Inside the right-hand door of a lab machine we want a pocket for the quick reference card, 156 x 225 mm, with about 75 mm beside it for loose run slips. The card must be readable without taking it out. Foam tape, 6 mm wide and 4 mm thick, runs along the pocket's two sides and foot and holds it off the painted door skin; the top stays open. Nothing but the card's weight loads it, though bottles with traces of alcohol on them pass close by and sleeves brush against it. Build rate is 400 a year.

A reader has to see through it, so the front is clear sheet. I choose PET, 1 mm thick, which stands a wipe with alcohol better than acrylic does. It stays flat: the tape already makes the pocket's depth, so there is nothing to fold or mould, and a laser cuts the outline.

The sheet is 250 mm wide. Less two 6 mm tapes that leaves 238 mm, enough for the 156 mm card and 75 mm of slips. It is 246 mm high, of which 240 mm is above the foot tape, so the card ends 15 mm below the open edge and sleeves don't catch it. All four corners are rounded to 3 mm.

CAD program (FreeCAD, mm):

```python
"""Chart pocket."""

import FreeCAD as App
import Part
from FreeCAD import Vector

THIN = 1.0
PANEL_T = 1.5
PIVOT_IN = 7
SKIN = -PIVOT_IN + PANEL_T
POCKET_X = (-275, -25)
POCKET_Z = (339, 585)
POCKET_DEPTH = 4

pocket = Part.makeBox(
    POCKET_X[1] - POCKET_X[0],
    THIN,
    POCKET_Z[1] - POCKET_Z[0],
    Vector(POCKET_X[0], SKIN + POCKET_DEPTH, POCKET_Z[0]),
)
corners = [e for e in pocket.Edges if abs(e.Length - THIN) < 1e-6]
pocket = pocket.makeFillet(3, corners)

result = pocket
Part.show(result)
```
